- Presents all the plugs of a motion platform at one corner of its base plate; 24 a year.
- Datum: midway between two M6 threads in the base plate, at y ±61; x points outward. The plate ends at x 24.5.
- Six power sockets: 20 mm thread with a 1 mm flat against turning, flange 24 mm, nut 24 mm across flats, 34 mm long behind the panel.
- Six feedback sockets: 16 mm thread with the same flat, flange 20 mm, nut 19 mm across flats, 16 mm long behind.
- Sockets go in from the machine's side, nuts outside.
- An M6 bolt takes the earth leads of machine and rack, so it needs bare metal.
- Hands push and pull on the plugs with about 100 N.

Twelve holes with flats and one fold call for laser-cut sheet: 4 mm S235, bent once. The foot is 34 mm deep and points inward, so the upright's outer face lies at x 22, just inside the plate's edge, and the plugs are free.

Spacing comes from the nuts. A 24 mm nut is 27.7 mm over its corners, so the power sockets stand 32 mm apart. The 19 mm nuts need 21.9 mm and get 26 mm. That makes two blocks of six on a panel 148 mm wide and 92 mm high. Holes are 0.4 mm larger than the threads and keep the flat.

The lowest row weakens the panel most: five holes leave 59 mm of metal. A pull of 100 N at the top row, 51 mm higher, gives 5.1 N m and 32 MPa there.

The earth bolt has its own M6 thread above the power sockets. After tumbling, the bracket is powder coated, with the seats of sockets and earth bolt masked.

The part in FreeCAD (millimetres):

```python
"""Socket bracket. The upright's outer face lies on x = 0, which is x 22 from the brief's datum; the foot points to -X and stands on z = 0."""

import math

import FreeCAD as App
import Part
from FreeCAD import Vector

POWER_D, FEEDBACK_D = 7, 4
SOCKET_PLATE = (148, 34, 92, 4)
SOCKETS = {"Power": (20, 24, 24, 15, 34, POWER_D), "Feedback": (16, 20, 19, 6, 16, FEEDBACK_D)}  # M17 and M12: the thread in the panel, flange, nut, length before and behind the panel, cable
SOCKET_SPOTS = {"Power": ((-6, 58), (26, 58), (58, 58), (58, 26), (26, 26), (-6, 26)), "Feedback": ((-62, 50), (-62, 76), (-36, 76), (-36, 50), (-36, 24), (-62, 24))}  # one of each for a drive
SOCKET_FLAT = 1
SOCKET_PLAY = 0.4
SOCKET_SCREWS = ((-22, -61), (-22, 61))
EARTH_SPOT = (26, 83)
CLEAR = {2.5: 2.7, 3: 3.4, 4: 4.5, 5: 5.5, 6: 6.6, 8: 9, 10: 11}


def on_bracket(y, z):
    """A place on the socket bracket's outer face."""
    return Vector(0, y, z)


def socket_section(name, play=0):
    """A socket's thread with its flat."""
    d = SOCKETS[name][0] + play
    flat = d / 2 - SOCKET_FLAT
    half = math.sqrt((d / 2) ** 2 - flat ** 2)
    top, bottom = Vector(0, flat, half), Vector(0, flat, -half)
    arc = Part.Arc(top, Vector(0, -d / 2, 0), bottom).toShape()
    return Part.Face(Part.Wire([arc, Part.LineSegment(bottom, top).toShape()]))


width, foot, height, t = SOCKET_PLATE
y0 = -width / 2
c = math.sqrt(0.5)

# The bend's two radii, 2 * t outside and t inside, share one centre
outer_bend = Part.Arc(Vector(-2 * t, y0, 0), Vector(-2 * t + 2 * t * c, y0, 2 * t - 2 * t * c), Vector(0, y0, 2 * t)).toShape()
inner_bend = Part.Arc(Vector(-t, y0, 2 * t), Vector(-2 * t + t * c, y0, 2 * t - t * c), Vector(-2 * t, y0, t)).toShape()
upright = Part.makePolygon([Vector(0, y0, 2 * t), Vector(0, y0, height), Vector(-t, y0, height), Vector(-t, y0, 2 * t)])
base = Part.makePolygon([Vector(-2 * t, y0, t), Vector(-foot, y0, t), Vector(-foot, y0, 0), Vector(-2 * t, y0, 0)])
section = Part.Wire([outer_bend] + upright.Edges + [inner_bend] + base.Edges)
bracket = Part.Face(section).extrude(Vector(0, width, 0))

holes = [Part.makeCylinder(CLEAR[6] / 2, 3 * t, Vector(x, y, -1.5 * t)) for x, y in SOCKET_SCREWS]
for name, spots in SOCKET_SPOTS.items():
    socket = socket_section(name, SOCKET_PLAY).extrude(Vector(-t, 0, 0))
    holes += [socket.translated(on_bracket(*spot)) for spot in spots]
holes.append(Part.makeCylinder(6 / 2, t, on_bracket(*EARTH_SPOT), Vector(-1, 0, 0)))

result = bracket.cut(holes)
Part.show(result)
```
